- Hand screw that sets the grip of one pair of wire feed rolls; 160 a year, four to a machine.
- It stands upright in a slot, 60 wide, through a 50 thick wall, and pushes up against the slot's end. The setter turns it from the front with a 400 mm bar.
- Heights in mm above the bearing block, at full load: disc springs, bore 25.4, from 0 to 26; nut M30 × 2, thread from 26 to 50; slot's end at 95.
- The block has a pilot bore of 25, 14 deep, to centre the screw and springs.
- Full load is 17.8 kN, at about 70 N m, to be tested.
- For release it must screw down 7.5 into the nut: 2.4 to slacken the springs and 5 for the roll to rise.
- Scale and oil reach it.

What the setter feels is friction, so the end that rubs on the wall is small. The tip is 16 mm, with a flat of 14 after its chamfer: 17.8 kN × 0.15 × 4.7 mm = 12.5 N m. The full 56 mm head would cost about 48. The flat presses the wall with 17,800/154 = 116 N/mm², which structural steel bears.

The wall lets a bar swing about 40° to each side. Six holes, 60° apart, always bring the next one within those 80°; four would not. They are 14 mm wide, since a bar of that size sees 70,000/269 = 260 N/mm². They are only 13 deep, so the bar's end prises hard in them, and that speaks for 42CrMo4.

Below the thread a 24.9 shank centres the springs and enters the block by 6 mm, and deeper when released. The head starts at 57.5, which leaves the 7.5 mm of travel above the nut. A groove runs round the head.

It is turned and threaded, drilled in a dividing jig and blackened.

CAD program (FreeCAD, mm):

```python
"""Pinch screw."""

import FreeCAD as App
import Part
from FreeCAD import Vector

PLAY = 0.05  # a side, in slideways and pilots
SEAM = 0.5
MODULE = 4
ROLL_TEETH = 38
ROLL_Y = MODULE * ROLL_TEETH / 2
SLOT_W = 60
SLOT_TOP = 247
BLOCK_Y = (-64, 76)  # from the upper roll's axis
SPRING_H, PINCH_NUT_Z, PINCH_THREAD, PINCH_LEAD = 26, (0.8, 50), 30, 2
PINCH_H = SLOT_TOP - ROLL_Y - BLOCK_Y[1]
PINCH_TRAVEL = 7.5
PINCH_TIP, TOMMY_D = 16, 14  # the small tip turns easily on the wall: 70 N m, or 175 N on a bar of 400, gives the full pinch
PINCH_PILOT = 25


def lathed(start, *steps, edge=1):
    """A turned piece from z = start up through steps of (diameter, z at its end).
    Each outside corner has the chamfer edge."""
    points = [Vector(0, 0, start)]
    before = 0
    for (d, end), after in zip(steps, [step[0] for step in steps[1:]] + [0]):
        r = d / 2
        if d > before:
            points += [Vector(r - edge, 0, start), Vector(r, 0, start + edge)]
        else:
            points.append(Vector(r, 0, start))
        if d > after:
            points += [Vector(r, 0, end - edge), Vector(r - edge, 0, end)]
        else:
            points.append(Vector(r, 0, end))
        before, start = d, end
    points += [Vector(0, 0, start), points[0]]
    profile = Part.Face(Part.makePolygon(points))
    return profile.revolve(Vector(0, 0, 0), Vector(0, 0, 1), 360)


def threaded(d, lead, end):
    """The steps of a thread and its relief."""
    return (d, end - 2 * lead), (d - 1.6 * lead, end)


PINCH_THREAD_Z = (SPRING_H + PINCH_TRAVEL + SEAM, PINCH_NUT_Z[1] + PINCH_TRAVEL)

screw = lathed(-6, (PINCH_PILOT - 2 * PLAY, PINCH_THREAD_Z[0]), *threaded(PINCH_THREAD, PINCH_LEAD, PINCH_THREAD_Z[1]),
               (SLOT_W - 4, PINCH_H - 17), (SLOT_W - 14, PINCH_H - 11), (SLOT_W - 4, PINCH_H - 3), (PINCH_TIP, PINCH_H))

# for the tommy bar
hole = Part.makeCylinder(TOMMY_D / 2, 15, Vector(SLOT_W / 2 - 15, 0, PINCH_H - 27), Vector(1, 0, 0))
screw = screw.cut([hole.rotated(Vector(0, 0, 0), Vector(0, 0, 1), 60 * k + 30) for k in range(6)])

result = screw
Part.show(result)
```
